Coolant on a workshop floor must not creep into the base of a robot arm. The base's underside is closed by a 2 mm steel plate, and this part seals the plate to the casting. Datum: the base axis, x forward, in mm.

- The plate has radius 131 about (0, 0), 29 about (-98, ±54) and 19 about (-129, ±37), joined by tangents.
- The casting's opening has radii of 119, 22 and 7 about the same centres.
- Six M4 screws: (125, 0), (62.5, ±108.3), (-62.5, ±108.3) and (-142, 0).
- Washers 9 mm across and 0.8 mm thick lie round the screws and keep the plate at that distance.
- It is fitted from below, so the washers must not fall out.
- The casting's face is milled. 300 arms a year, one each.

For a gap set at 0.8 mm I chose soft closed-cell NBR sponge, 1.5 mm thick, cut from sheet. NBR withstands coolant and oil, and closed cells don't soak them up. At the washers it is squeezed by nearly half.

Solid rubber, 1 mm thick, suits the milled face but not this plate. The screws stand 125 to 134 mm apart. To squeeze the 12 mm of solid NBR that lie on the casting by a fifth takes about 0.2 x 4 MPa x 12 mm = 9.6 N/mm. Even a strip of the 2 mm plate 60 mm wide (I = 40 mm⁴), held fast at both screws, bows under that by 9.6 x 125⁴ / (384 x 210,000 x 40) = 0.7 mm, and there is only 0.2 mm of squeeze to give. Midway such rubber keeps about 0.04 mm, less than the sheet's thickness varies, and coolant can get in. The sponge pushes with only about 0.1 MPa, or 1.2 N/mm, when squeezed to 0.8 mm, and with less as the plate bows. If the same strip merely rests on screws 134 mm apart, the two balance at 0.65 N/mm: the strip bows by 5 x 0.65 x 134⁴ / (384 x 210,000 x 40) = 0.32 mm, and 0.38 mm of squeeze remains, a quarter of the sponge's thickness.

The outer edge is that of the plate. The inner edge is 1 mm smaller than the opening, at radii of 118, 21 and 6 mm. The band is thus 13 mm wide round the front and at the back, and 8 mm at the two side corners.

The six holes are 8.3 mm for 9 mm washers, so that the sponge grips them while the gasket is held up from below. An ISO 7089 washer may measure only 8.64 mm, and drops out of a hole of 8.7 mm; 8.3 mm is 0.34 mm less than the smallest washer. At the front screw 2.85 mm of sponge remains inside the hole and 1.85 mm outside it, so the seal runs on past each screw.

The model, in OpenSCAD:

```openscad
// Bottom gasket.

$fn = 360;

WASHER = 9;  // M4, ISO 7089
FLOOR_LAPS = [12, 7, 12, 12, 7];
BACK_X = -149;
FLOOR_OPENING = [[0, 0, 119], [-98, 54, 22], [-129, 37, 7], [-129, -37, 7], [-98, -54, 22]];
GASKET = 1.5;  // soft closed-cell NBR sponge, before the washers limit its squeeze
LIMITER_HOLE = WASHER - 0.7;  // grips even the smallest washer, 8.64 across

function polar(radius, angle) = radius * [cos(angle), sin(angle)];

function grown(lobes, by) = [for (l = lobes) [l[0], l[1], l[2] + by]];

function floor_cover_side() =
    [for (i = [0 : len(FLOOR_OPENING) - 1])
        [FLOOR_OPENING[i][0], FLOOR_OPENING[i][1], FLOOR_OPENING[i][2] + FLOOR_LAPS[i]]];

function floor_screws() = concat(
    [for (angle = [0, 60, 120, 240, 300]) polar(FLOOR_OPENING[0][2] + 6, angle)],
    [[BACK_X + 7, 0]]
);

module outline(lobes) {
    hull()
        for (l = lobes)
            translate([l[0], l[1]]) circle(r = l[2]);
}

module pierced(points, d) {
    for (p = points)
        translate(p) circle(d = d);
}

linear_extrude(height = GASKET)
    difference() {
        outline(floor_cover_side());
        outline(grown(FLOOR_OPENING, -1));
        pierced(floor_screws(), LIMITER_HOLE);
    }
```
